A winglet for a drone has a light foam core that needs a smooth, weatherproof face on its right side. The core has three slots up to 34 mm wide and ends at 80% of the chord, which leaves up to 43 mm hollow ahead of the trailing edge. Heights z and positions x are measured from the wing's datum. The face runs from z = −29 to 273. Its chord reaches from x = −240 to −453 at z = 8 and from −401 to −513 at z = 255, and it bulges at most 7.5 mm from the middle plane, where it meets the opposite face.

At x = −280, z = 4 and x = −373, z = 1, two bushes with 12 mm flanges seat on a hard pad under the face of the right winglet; on the left winglet their 8 mm shanks come out there, and the screws draw the face against the wing's tip cap. The side load is 12 N in flight, and the winglet sits at the tail end of the aircraft, where every gram counts. Production is 400 a year.

This is a large, shallow shell on a core that supports it everywhere but over the slots and the hollow, so the face can be very thin. ASA sheet is vacuum formed to 0.4 mm. Over about 0.049 m² that weighs 21 g. Spread evenly, the 12 N press with 245 Pa. Under that a flat strip 43 mm wide, fixed at the foam and hinged at the trailing edge, bows about 0.3 mm at a modulus of 2,200 MPa, and the skin's curve makes it stiffer.

Forming suits the shape: the shell is under 8 mm deep and opens toward the middle plane, so it leaves its tool without undercuts. It is trimmed 0.09 mm short of the middle plane, which leaves half of the glue line to the opposite skin.

Two holes of 12.4 mm let the bushes' flanges pass through to the hard pad, or on the left winglet their shanks, so one skin serves both. The skin slopes about 3.3° there, so a flange on it would bear on one edge, while the pad gives it a flat seat. On the left winglet the screws do squeeze this skin, between the pad and the tip cap, but over at least 200 mm² round each hole, against 60 mm² under a flange. Plastic still creeps under a steady load, so the screws must be checked for tightness. The skin stops at z = −29 and 273, short of the rounded ends, where the sheet would have to stretch most.

The part in CadQuery (millimetres):

```python
"""Winglet right skin."""

import math
import cadquery as cq

SEAM = 0.09
PLAY = 0.2
TRAIL_HALF = 0.2
WINGLET_ROWS = [(-31, -285, -385, 5), (-25, -268, -425, 10), (-12, -253, -446, 13), (8, -240, -453, 15), (30, -253, -458, 15),
                (140, -326, -485, 12), (255, -401, -513, 8), (269, -412, -516, 7), (275, -424, -511, 4)]
WINGLET_SCREWS = [(-280, 4), (-373, 1)]
WINGLET_SKIN = 0.4
WINGLET_Z = (-29, 273)
BUSH_FLANGE = (12, 1)


def smooth(table, at):
    """The row of a table at any value of its first column, on curves that pass through its rows and never overshoot them."""
    def slope(i, c):
        p, q = ((table[k + 1][c] - table[k][c]) / (table[k + 1][0] - table[k][0]) for k in (max(i - 1, 0), min(i, len(table) - 2)))
        return 2 * p * q / (p + q) if p * q > 0 else 0

    k = min(max(sum(row[0] <= at for row in table) - 1, 0), len(table) - 2)
    a, b = table[k], table[k + 1]
    h = b[0] - a[0]
    t = (at - a[0]) / h
    return [(1 + 2 * t) * (1 - t) ** 2 * a[c] + t * (1 - t) ** 2 * h * slope(k, c) + t * t * (3 - 2 * t) * b[c] + t * t * (t - 1) * h * slope(k + 1, c) for c in range(1, len(a))]


def winglet_half(share, z):
    """Half the thickness of a winglet inside its skins."""
    return (smooth(WINGLET_ROWS, z)[2] / 2 - WINGLET_SKIN) * 2.6 * math.sqrt(share) * (1 - share) + TRAIL_HALF * share


def winglet_x(share, z):
    front, back, _ = smooth(WINGLET_ROWS, z)
    return front + (back - front) * share


def winglet_curve(z, side, out):
    """One face of a winglet that lies flat, its height along y, grown by out from the inside of the skin."""
    def point(t):
        return cq.Vector(winglet_x(t * t, z), z, side * winglet_half(t * t, z))

    curve = [point(0) + cq.Vector(out, 0, 0)]
    for t in (i / 10 for i in range(1, 11)):
        way = (point(t) - point(t - 0.001)).normalized()
        curve.append(point(t) + cq.Vector(way.z, 0, -way.x) * (side * out))
    return cq.Edge.makeSpline(curve, parameters=list(range(11)))


WINGLET_STATIONS = (-31, -28, -23, -16, -7, 3, 15, 30, 50, 80, 120, 160, 200, 228, 246, 258, 266, 271, 275)


def winglet_side(side, out=0.0, foot=6):
    """A winglet on one side of its middle plane, on a foot past that plane."""
    sections = []
    for z in WINGLET_STATIONS:
        curve = winglet_curve(z, side, out)
        nose, tail = curve.startPoint(), curve.endPoint()
        edge = [tail, *([tail - cq.Vector(out, 0, 0)] if out > 0 else [])]
        base = cq.Wire.makePolygon([*edge, cq.Vector(edge[-1].x, z, -side * foot), cq.Vector(nose.x, z, -side * foot), nose])
        sections.append(cq.Wire.assembleEdges([curve, *base.Edges()]))
    return cq.Workplane(obj=cq.Solid.makeLoft(sections))


def bush_seat(x, z):
    """A spot face of the winglet's pad, from the middle plane."""
    front, back, _ = smooth(WINGLET_ROWS, z)
    return round(winglet_half((front - x) / (front - back), z) - 0.7, 1)


side = 1

skin = (
    winglet_side(side, WINGLET_SKIN)
    .intersect(
        cq.Workplane(origin=(-600, WINGLET_Z[0], SEAM))
        .box(600, WINGLET_Z[1] - WINGLET_Z[0], 20 - SEAM, centered=False)
    )
    .cut(winglet_side(side))
)

# Drilled holes of a winglet's skin
for x, z in WINGLET_SCREWS:
    skin = skin.cut(
        cq.Workplane(origin=(x, z, side * bush_seat(x, z)))
        .circle(BUSH_FLANGE[0] / 2 + PLAY)
        .extrude(5, both=True)
    )

result = skin
```
